A quadcopter's four arms are clamped between two plates. This is the top one, and the electronics stack stands on it. The yearly need is five.

Positions are from the middle of the rotors, x across and y to the tail.

- Arms below: 4 mm thick, 19 wide, 38.3 degrees from the x axis. Motors sit 127.4 mm out, each lifting with 10 N.
- Through screws M3 at (±24.5, ±17.5).
- M3 screws from below at (±15.25, ±15.25) into the stack's spacers, which are 6 mm high.
- M3 screws from below at (±7, ±6). The stack hides their ends, yet they must undo without lifting it.
- Camera mount below the tail: two blocks from x 11.5 to 21.3 each side, M3 at (±16.5, 40.5) and (±16.5, 49.5). Its wall starts at y 55. Its cheeks rise beside the tail, from x 21.3 outward each side and from y 36 back.
- A nose part's full height ends at y -34; its thinner tongue goes under this plate.

The hidden screws choose the alloy. Their threads have to stay in the plate, so four press nuts sit in 4.2 mm holes. 6061-T6 is soft enough to take them, and they stand only 1.5 mm high under the stack.

Strength is then checked at the ears, which reach 42 mm along each arm. The arm levers on that edge and on its inner screw, 9.2 mm out. The edge force is 10 x (127.4 - 9.2) / (42 - 9.2) = 36 N. At the outer screw, 12 mm further in, 430 N mm acts on 15.7 mm of 2 mm plate: about 41 MPa, well inside this alloy.

The front edge at y -33.5 leaves 0.5 mm to the nose part. The tail ends in two prongs over the mount's blocks. Everything is flat, so 2 mm sheet is drilled and routed in one set-up.

CAD program (FreeCAD, mm):

```python
"""Upper plate."""

import math
import FreeCAD as App
import Part
from FreeCAD import Vector

MOTOR_X, MOTOR_Y = 100, 79
ARM_ANGLE = math.degrees(math.atan2(MOTOR_Y, MOTOR_X))
PLATE_T = 2
ARM_W = 19
WAIST_W, EAR_REACH = 57, 42
BODY_W = 42
TAIL_Y = 54.5
FORK_W, FORK_Y = 23, 43  # both plates end in a fork, which holds the camera's mount between them
M3_CLEAR = 3.3
OUTER_BOLT = (24.5, 17.5)
INNER_BOLT, PRESS_NUT_HOLE = (7, 6), 4.2  # from below into a press nut, so that an arm comes out with the stack in place
STACK_PITCH = 30.5
MOUNT_BOLTS = [(16.5, 40.5), (16.5, 49.5)]


def turned(x, y, angle):
    a = math.radians(angle)
    return x * math.cos(a) - y * math.sin(a), x * math.sin(a) + y * math.cos(a)


def both_sides(points):
    return [(side * x, y) for x, y in points for side in (1, -1)]


def four_ways(points):
    return [(x, end * y) for x, y in both_sides(points) for end in (1, -1)]


def mirrored(corners):
    """A whole outline from its half on the +x side."""
    return corners + [(-x, y, r) for x, y, r in reversed(corners) if x]


def rounded(corners):
    """A face through corners (x, y, radius)."""
    points = [Vector(x, y, 0) for x, y, _ in corners]
    arcs = []
    for i, (_, _, radius) in enumerate(corners):
        corner = points[i]
        back = (points[i - 1] - corner).normalize()
        ahead = (points[(i + 1) % len(points)] - corner).normalize()
        half = back.getAngle(ahead) / 2
        reach = radius / math.tan(half)
        middle = corner + (back + ahead).normalize() * (radius / math.sin(half) - radius)
        arcs.append((corner + back * reach, middle, corner + ahead * reach))
    edges = []
    for i, (start, middle, end) in enumerate(arcs):
        edges.append(Part.LineSegment(arcs[i - 1][2], start).toShape())
        edges.append(Part.Arc(start, middle, end).toShape())
    return Part.Face(Part.Wire(edges))


STACK_HOLES = four_ways([(STACK_PITCH / 2, STACK_PITCH / 2)])
INNER_HOLES, OUTER_HOLES = four_ways([INNER_BOLT]), four_ways([OUTER_BOLT])


def arm_edge(x, side):
    """The y at which a rear arm's outer (side -1) or inner (side 1) edge crosses x."""
    return x * math.tan(math.radians(ARM_ANGLE)) + side * ARM_W / 2 / math.cos(math.radians(ARM_ANGLE))


def ears():
    """The corners of a plate's right side, from the ear over the front arm, through the waist, to the ear over the rear arm."""
    rear = [(WAIST_W / 2, arm_edge(WAIST_W / 2, -1), 8), (*turned(EAR_REACH, -ARM_W / 2, ARM_ANGLE), 4), (*turned(EAR_REACH, ARM_W / 2, ARM_ANGLE), 2)]
    return [(x, -y, r) for x, y, r in rear[::-1]] + rear


def tail(root):
    """The corners of a plate's right prong, back to the fork's root."""
    return [(BODY_W / 2, TAIL_Y, 1.5), (FORK_W / 2, TAIL_Y, 1.5), (FORK_W / 2, root, 4)]


def holes(points, diameter):
    return [Part.makeCylinder(diameter / 2, PLATE_T + 2, Vector(x, y, -1)) for x, y in points]


outline = rounded(mirrored([*ears(), (BODY_W / 2, ears()[-1][1], 2), *tail(FORK_Y)]))
plate = outline.extrude(Vector(0, 0, PLATE_T))
plate = plate.cut(
    holes([*OUTER_HOLES, *STACK_HOLES, *both_sides(MOUNT_BOLTS)], M3_CLEAR)
    + holes(INNER_HOLES, PRESS_NUT_HOLE)
)

result = plate
Part.show(result)
```
